Turning at 120 rpm, this part joins a tube chuck's bearing to its clamping works, 120 a year. Its rear face is the datum: the bearing's outer ring (386 mm outside, 316 mm bore, twelve M10 on 360 mm) ends 3 mm behind it, a ring gear of 386.1 mm bore lies against it with six M8 on 413 mm, and four fixed air seals, 7 mm wide, press on it at radii 257, 268, 279 and 290 mm. In front come two check valves, each fed from two of those tracks and held by two M4 screws 44 mm apart, a 250 mm sleeve, and four steel posts with 16 mm spigots, 7 mm long, at radius 275 mm; two of them each take 1,870 N from a cylinder whose body passes 21.25 mm ahead of the datum; a 230 mm barrel passes through the middle, a drum of 600.3 mm bore surrounds it, and the drive gives up to 545 N m.

This disc centres the gear and the clamping works on the bearing, so it is a turned part. S355 allows the posts to be welded in. The plate is stress-relieved first, and the seal face and both spigots are finished after welding, true to the bore.

- **Size:** 600 mm across, so the outermost seal, which reaches radius 293.5 mm, runs wholly on it. The 240 mm bore leaves 5 mm round the barrel.
- **Spigots:** a 386.06 mm step, 3 mm high, centres the gear and meets the bearing's face. A 315.96 mm step goes 3 mm farther, into the bearing. Each has a nominal 0.04 mm of play, or 0.02 mm off centre.
- **Thickness:** 20 mm, which leaves 1.25 mm under the cylinders. All M10 and M8 heads are therefore sunk below the front face.
- **Posts and sleeve:** 8 mm deep pockets place the posts, and a 3 mm recess the sleeve.
- **Air:** one 3 mm hole a track leads through to the valves.

The model, in build123d:

```python
"""Chuck back plate. Four pilot holes place the posts. Its two spigots centre it in the bearing and the gear on it; they and the air seals' face are turned after welding."""

import itertools
from math import cos, radians, sin
from build123d import *

PITCH = {3: 0.5, 4: 0.7, 5: 0.8, 6: 1, 8: 1.25, 10: 1.5, 12: 1.75, 16: 2, 30: 3.5}  # ISO 261 coarse
CORE = {3: 2.5, 4: 3.3, 5: 4.2, 6: 5, 8: 6.8, 10: 8.5, 12: 10.2, 16: 14, 30: 26.5}  # tap drills
CLEAR = {3: 3.4, 4: 4.5, 5: 5.5, 6: 6.6, 8: 9, 10: 11, 12: 13.5, 16: 17.5}  # ISO 273 medium
SINK = {5: 9.5, 6: 11, 8: 15, 10: 18, 12: 20}  # counterbores for ISO 4762
PILOT = 0.04
SLIDING = 0.1
FRONT_BORE = 240
FRONT_D = 600
RING_RACE = 314
RING_OD = 386
RING_BOLTS = (268, 360)
RING_PILOTS, RING_SEAT = (RING_RACE - 2, RING_RACE + 2), 3  # the back plate reaches so deep into the bearing's outer ring
BACK_STEPS = ((RING_OD + SLIDING - PILOT, RING_SEAT), (RING_PILOTS[1] - PILOT, 2 * RING_SEAT))  # into the gear, into the bearing: across, high
RING_GEAR_BOLTS = 413
PLATE_T = 20
SEAL_R = (257, 268, 279, 290)
SEAL_FEED = 3
SLEEVE_D = 250
SLEEVE_SEAT = 3
POST_R = 275
POST_D = 16
POST_SPIGOT = 7
X, Y, Z = Vector(1, 0, 0), Vector(0, 1, 0), Vector(0, 0, 1)
CUT = Mode.SUBTRACT
HERE = [Location()]


def both(size):
    """The two ends of a size that lies about zero."""
    return (-size / 2, size / 2)


def polar(r, angle):
    return (r * cos(radians(angle)), r * sin(radians(angle)))


def spots(way, *axes):
    """Places on a grid of x, y and z values, each with its own z along the way."""
    values = [v if isinstance(v, (list, tuple)) else [v] for v in axes]
    return [Location(Plane(p, x_dir=Y if abs(way.X) else X, z_dir=way)) for p in itertools.product(*values)]


def bolt_circle(d, count, z=0, start=0, way=Z):
    return [spots(way, *polar(d / 2, start + 360 * k / count), z)[0] for k in range(count)]


def raised(places, height):
    return [place * Pos(0, 0, height) for place in places]


def within(frames, places):
    return [frame * place for frame in frames for place in places]


def rod(d, start, end, places=HERE, mode=Mode.ADD):
    with Locations(*raised(places, (start + end) / 2)):
        Cylinder(d / 2, abs(end - start), mode=mode)


def bore(d, start, end, places=HERE):
    rod(d, start, end, places, CUT)


def tap(places, d, depth):
    """Blind threads under a face, drilled two pitches deeper."""
    bore(d, -depth, 0, places)
    bore(CORE[d], -depth - 2 * PITCH[d], 0, places)


def clear(places, d, grip, sink=0):
    """Clearance holes above a face, with counterbores above the grip."""
    bore(CLEAR[d], 0, grip, places)
    if sink:
        bore(SINK[d], grip, grip + sink, places)


CHECK_VALVES = [Rot(0, 0, 90 * k - 90) * Pos(sum(SEAL_R[2 * k:2 * k + 2]) / 2, 0) for k in range(2)]  # each over two air tracks
CHECK_INLETS, CHECK_HOLES = spots(Z, both(SEAL_R[1] - SEAL_R[0]), 0, 0), spots(Z, 0, both(44), 0)
RING_GEAR_HOLES, POSTS = bolt_circle(RING_GEAR_BOLTS, 6, start=15), bolt_circle(2 * POST_R, 4, start=-45)

with BuildPart() as back:
    rod(FRONT_D, 0, PLATE_T)
    for d, height in BACK_STEPS:
        rod(d, -height, 0)
        chamfer(back.edges().sort_by(Axis.Z)[0], 0.5)
    bore(FRONT_BORE, -2 * RING_SEAT, PLATE_T)
    bore(SLEEVE_D, PLATE_T - SLEEVE_SEAT, PLATE_T)
    clear(bolt_circle(RING_BOLTS[1], 12, -RING_SEAT), 10, RING_SEAT + PLATE_T - 11, 11)
    clear(RING_GEAR_HOLES, 8, PLATE_T - 9, 9)
    bore(SEAL_FEED, 0, PLATE_T, within(CHECK_VALVES, CHECK_INLETS))
    bore(POST_D, PLATE_T - POST_SPIGOT - 1, PLATE_T, POSTS)
    tap(raised(within(CHECK_VALVES, CHECK_HOLES), PLATE_T), 4, 10)

result = back.part
```
